This is the left side cover of a hospital robot's body. The styling surface is supplied: a cloak with a U-shaped fold, 255 mm in radius at the hem. From the robot's axis and the floor, the cover spans heights 318 to 1,168.8 mm and meets the front and rear panels, whose edges run straight at 61.25 mm from the middle plane, with a 1.5 mm gap. Fixings are bonded inside its front and rear edges at heights 580, 859 and 1,139 mm. A grey strip, showing 252 × 37 mm, is bonded from behind, centred 3 mm aft at 871 mm. It is wiped with disinfectant and may be pushed with 90 N. 200 are needed a year.

A glossy skin about 850 mm tall and 490 mm wide, at 200 a year, points to vacuum forming: a one-sided mould and no painting. ABS forms well and takes the bonded fixings. The wall is 3 mm, and the fold stiffens the large surface against a push.

Both long edges lie in one upright plane, 62.75 mm from the middle. The router can therefore trim them flat, and the gap to the panels stays even over the whole height.

The window for the strip is cut at its visible size, 252 × 37 mm with 4 mm corners, so the strip can overlap it from behind and close it. The cut edge stays in sight round the strip, as a step 3 mm deep, so it is routed smooth and its sharp corner is broken. A 3 mm hole sits above it at 901 mm. No screw passes through the visible face.

The model, in build123d:

```python
"""Left flank."""

import math
from functools import cache
from build123d import *

SIDES = (-1, 1)  # left, right
CUT, KEEP = Mode.SUBTRACT, Mode.INTERSECT


def polar(r, angle):
    return r * math.cos(math.radians(angle)), r * math.sin(math.radians(angle))


def circle_of(count, r, first=0):
    return [polar(r, first + 360 * k / count) for k in range(count)]


WALL = 3
SEAM = 1.5
HEM_Z = 318
HEM_R = 255  # the robot's bumper, below the hem, is 260 in radius and yields by 4, so the cover stays inside it
STRIP_X = 3
STRIP_Z = 871
STRIP = (252, 37)
PINHOLE_Z, PINHOLE_D = 901, 3
CLOAK = [  # z, front, back, half width
    (290, -HEM_R, HEM_R, HEM_R), (335, -HEM_R, HEM_R, HEM_R), (400, -254.5, 254.5, 254.5), (510, -253, 252, 253), (620, -250, 248, 249), (730, -247, 241, 243), (830, -245, 231, 233),
    (920, -242, 218, 219), (990, -234, 203, 202), (1050, -219, 181, 180), (1100, -197, 155, 155), (1150, -156, 118, 122)]
TORSO = [  # the slimmer body that shows inside the fold of each flank
    (280, -246, 246, 246), (400, -243, 241, 241), (510, -239, 236, 234), (620, -234, 229, 225), (730, -226, 218, 213), (830, -218, 207, 202),
    (920, -210, 196, 191), (990, -202, 186, 182), (1050, -193, 176, 173), (1100, -183, 167, 165), (1145, -169, 159, 157), (1190, -146, 148, 146)]
FOLD = [  # the U fold of the left flank from chest to back: its root on the torso, its crest on the cloak
    ((-120, -24, 1175), (-140, -21, 1175)), ((-172, -25, 1115), (-186, -19, 1115)), ((-183, -45, 1070), (-206, -40, 1070)),
    ((-181, -69, 1028), (-209, -70, 1028)), ((-172, -106, 950), (-202, -116, 950)), ((-156, -138, 860), (-189, -146, 860)),
    ((-139, -165, 758), (-174, -172, 754)), ((-124, -188, 653), (-155, -194, 640)), ((-105, -207, 559), (-134, -213, 534)),
    ((-81, -221, 491), (-108, -230, 440)), ((-45, -233, 449), (-62, -246.5, 378)), ((0, -238.5, 437), (0, -255, 358)),
    ((44, -234, 446), (60, -247, 372)), ((78, -222, 488), (116, -225.5, 425)), ((99, -209, 553), (147, -204.5, 522)),
    ((120, -188, 645), (162, -188, 628)), ((138, -161, 748), (172, -168, 742)), ((146, -137, 850), (180, -139, 850)),
    ((154, -112, 940), (182, -110, 940)), ((160, -85, 1010), (180, -74, 1010)), ((168, -42, 1058), (175, -36, 1058)),
    ((150, -24, 1095), (166, -20, 1095)), ((100, -28, 1175), (120, -25, 1175))]
FOLD_BLEND = 14
PLATE_Z = 85
PLATE_T = 7.94
PLATE_TOP = PLATE_Z + PLATE_T
PILLAR_L = 179
DECK_T = 4.76
FRAME_L = 275
DECKS = [PLATE_TOP + PILLAR_L + PLATE_T + k * (FRAME_L + DECK_T) for k in range(4)]
BASE_DECK, TANK_DECK, HEAT_DECK, TOP_DECK = DECKS
STANDOFF_L = 50
SHOULDER_Z = TOP_DECK + STANDOFF_L
COVER_TOP = SHOULDER_Z - 0.4
SEAM_Y = 62  # the seams beside the front and rear panels run straight up, so that the covers are trimmed flat
PANEL_Y = SEAM_Y - SEAM / 2


def block(x0, x1, y0, y1, z0, z1, mode=Mode.ADD):
    with Locations(((x0 + x1) / 2, (y0 + y1) / 2, (z0 + z1) / 2)):
        Box(abs(x1 - x0), abs(y1 - y0), abs(z1 - z0), mode=mode)


def closed_curve(points):
    return Wire([Edge.make_spline(points, periodic=True, parameters=list(range(len(points) + 1)))])


def neighbours(rows, k):
    return rows[max(k - 1, 0)], rows[min(k + 1, len(rows) - 1)]


def lofted(rows, inset):
    """A smooth body through oval sections, inset square to its surface."""
    sections = []
    for k, row in enumerate(rows):
        below, above = neighbours(rows, k)
        front, back, half = (row[i] - way * inset * math.hypot(1, (above[i] - below[i]) / (above[0] - below[0])) for i, way in ((1, -1), (2, 1), (3, 1)))
        sections.append(closed_curve([Vector((front + back) / 2 + (back - front) / 2 * s, half * c, row[0]) for c, s in circle_of(24, 1)]))
    return Solid.make_loft(sections)


def largest_face(shape):
    return shape.faces().sort_by(SortBy.AREA)[-1]


def fold_lines():
    """Lines along the fold. Across it the slope is rounded off, and runs out of torso and cloak at FOLD_BLEND at most."""
    bodies, sections = [largest_face(lofted(rows, 0)) for rows in (TORSO, CLOAK)], []
    for k, ends in enumerate(FOLD):
        root, crest = map(Vector, ends)
        before, after = (Vector(a) + Vector(b) for a, b in neighbours(FOLD, k))
        step, halves = (crest - root) / 4, []
        for corner, body, way in zip((root, crest), bodies, SIDES):
            normal = body.normal_at(corner)
            level = normal.cross(after - before).normalized()
            steep = math.degrees(math.atan2(step.dot(normal), step.dot(-level)))
            eased = step.rotate(Axis((0, 0, 0), normal.cross(-level)), max(steep - FOLD_BLEND, 0))
            corner -= normal * min(eased.dot(normal), (step - eased).dot(normal)) * max(way, 0)
            halves.append([corner + v * way for v in (-step, (eased - step) / 4, eased, eased * 2, (eased + normal) * 3)][::way])
        sections.append(halves[0] + [(halves[0][-1] + halves[1][0]) / 2] + halves[1])
    return list(zip(*sections))


def scoop(inset):
    """What the fold takes out of the cloak's left side."""
    loop = lambda u: Wire([Edge.make_spline(list(u), parameters=list(range(len(u)))), Edge.make_line(u[-1], u[0])])
    lines = fold_lines()
    if inset:
        slope = Shell.make_loft(map(loop, lines)).faces().sort_by(Axis.Z)[0]
        way = math.copysign(inset, slope.normal_at(0.5, 0.5).Y)
        lines = [[p + slope.normal_at(p) * way for p in line] for line in lines]
    loops = [loop(u) for u in ([Vector(p.X, -1, p.Z) for p in lines[0]], *lines, [Vector(p.X * 1.5, -300, p.Z) for p in lines[-1]])]
    shells = [Shell.make_loft(part) for part in (loops[:2], loops[1:-1], loops[-2:])]
    return Solid(Shell([Face(loops[0]), Face(loops[-1])] + [face for shell in shells for face in shell.faces()]))


@cache
def skin(inset=0):
    """The body from hem to shoulder, as one solid."""
    left = scoop(inset)
    with BuildPart() as part:
        add(lofted(CLOAK, inset))
        add([left, left.mirror(Plane.XZ)], mode=CUT)
        add(lofted(TORSO, inset))
    return part.part


@cache
def make_left_flank():
    with BuildPart() as part:
        add(skin())
        block(-300, 300, -300, -PANEL_Y - SEAM, HEM_Z, COVER_TOP, KEEP)
        add(skin(WALL), mode=CUT)
        with BuildSketch(Plane.XZ):
            with Locations((STRIP_X, STRIP_Z)):
                RectangleRounded(*STRIP, 4)
            with Locations((STRIP_X, PINHOLE_Z)):
                Circle(PINHOLE_D / 2)
        extrude(amount=300, mode=CUT)
    return part.part


result = make_left_flank()
```
